Inside a robot's shoulder, a bundle of four lines, 20 mm across, wraps round a shaft as the arm swings, and this piece must carry it and turn freely with it. The ground steel shaft is 58 mm thick; measured along it from the arm's mid-plane, a crank hub that turns with it ends at 5 mm and a bearing face begins at 40 mm, and the hub's face has an open ring-shaped recess from 92 to 184 mm diameter that the lines must not fall into. Walls stand 130 mm from the axis, no one can reach in to grease it, and the yearly need is 300.

The drum turns slowly and lightly loaded on a dry steel shaft, so I make it of acetal, which slides without grease. It is round all over, and turning from bar needs no mould.

Its length of 34 mm leaves 0.5 mm at each end of the 35 mm space. The 58.4 mm bore gives 0.4 mm of play. The barrel is 100 mm thick, so the middle of the bundle bends at about 60 mm radius. The throat is 24.5 mm wide for the 20 mm bundle.

The flanges differ. The one by the hub is 200 mm across and covers the 184 mm recess. The other needs only to hold the bundle in, and its 150 mm stand 25 mm above the barrel. Both are 4 mm thick. An 88 mm hub, 1.5 mm high, bears on the crank inside the recess and keeps the large flange off its face.

CAD program (build123d, mm):

```python
"""Cable drum."""

from dataclasses import dataclass
from math import acos, sin, tan
from build123d import *

def oblong(x0, x1, y0, y1, radius=0):
    return [(x0, y0, radius), (x1, y0, radius), (x1, y1, radius), (x0, y1, radius)]


LEAD = 0.8
DRUM_JOURNAL, DRUM_BARREL, DRUM_FLANGES, DRUM_FLANGE = 58, 100, (200, 150), 4  # the drum turns with the harness on the steady shaft, and covers the crank's cup
DRUM_ENDS, DRUM_HUB = (5.5, 39.5), (88, 1.5)  # it lies between the crank's faced hub and the steady bearing


def rounded(points, plane=Plane.XY):
    """A face through corners (x, y) or (x, y, radius)."""
    corners = [(Vector(p[0], p[1]), p[2] if len(p) > 2 else 0) for p in points]
    bends = []
    for k, (here, radius) in enumerate(corners):
        back, ahead = (corners[k - 1][0] - here).normalized(), (corners[(k + 1) % len(corners)][0] - here).normalized()
        half = acos(max(-1, min(1, back.dot(ahead)))) / 2
        middle = here + (back + ahead).normalized() * (radius / sin(half) - radius) if radius else None
        bends.append((here + back * (radius / tan(half)), middle, here + ahead * (radius / tan(half))))
    edges = []
    for (start, middle, end), following in zip(bends, bends[1:] + bends[:1]):
        edges += [Edge.make_three_point_arc(start, middle, end)] if middle is not None else []
        edges.append(Edge.make_line(end, following[0]))
    face = Face(Wire(edges))
    return plane.from_local_coords(face if face.normal_at().Z > 0 else -face)


def turned(profile, at=Plane.XY):
    """A half section (radius, height) turned about Z."""
    with BuildPart() as part:
        revolve(rounded(profile, Plane.XZ), Axis.Z)
    return part.part.moved(at.location)


def ring(bore, outer, low, high, at=Plane.XY):
    return turned(oblong(bore / 2, outer / 2, low, high), at)


def stepped(steps, lead=LEAD):
    """The outside of a shaft from (diameter, from, to), rising along Z, with a chamfer on each outer corner."""
    points = []
    for k, (d, low, high) in enumerate(steps):
        below, above = (steps[k - 1][0] if k else 0), (steps[k + 1][0] if k + 1 < len(steps) else 0)
        first, last = (max(0, min(lead, (d - other) / 2 - 0.2)) for other in (below, above))
        points += [(d / 2 - first, low), (d / 2, low + first)] if first else [(d / 2, low)]
        points += [(d / 2, high - last), (d / 2 - last, high)] if last else [(d / 2, high)]
    return points


def bored(steps, lead=LEAD):
    """The inside from (diameter, from, to), rising along Z, with a lead-in at each end."""
    points = [(d / 2, z) for d, low, high in steps for z in (low, high)]
    (r0, z0), (r1, z1) = points[0], points[-1]
    return ([(r0 + lead, z0), (r0, z0 + lead)] if r0 else [points[0]]) + points[1:-1] + ([(r1, z1 - lead), (r1 + lead, z1)] if r1 else [points[-1]])


@dataclass(frozen=True)
class Turned:
    """A lathe piece: its outside and inside, both rising along Z, grooves (root diameter, from, to) in its outside, what is drilled in it, and where its end is threaded."""
    outside: list
    inside: list = None
    grooves: tuple = ()
    features: tuple = ()
    thread: tuple = ()

    def solid(self):
        inside = self.inside or [(0, self.outside[0][1]), (0, self.outside[-1][1])]
        with BuildPart() as part:
            add(turned(self.outside + inside[::-1]))
            for root, low, high in self.grooves:
                add(ring(root, 2 * max(r for r, _ in self.outside) + 2, low, high), mode=Mode.SUBTRACT)
            machine(self.features)
        return part.part


def machine(features):
    for feature in features:
        feature.cut()


DRUM_THROAT = (DRUM_ENDS[0] + DRUM_HUB[1] + DRUM_FLANGE, DRUM_ENDS[1] - DRUM_FLANGE)
DRUM_BACK = DRUM_THROAT[0] - DRUM_FLANGE
CABLE_DRUM = Turned(stepped([(DRUM_HUB[0], DRUM_ENDS[0], DRUM_BACK), (DRUM_FLANGES[0], DRUM_BACK, DRUM_THROAT[0]), (DRUM_FLANGES[1], DRUM_THROAT[0], DRUM_ENDS[1])], 1),
                    bored([(DRUM_JOURNAL + 0.4, *DRUM_ENDS)], 1.5), ((DRUM_BARREL, *DRUM_THROAT),))

result = CABLE_DRUM.solid()
```
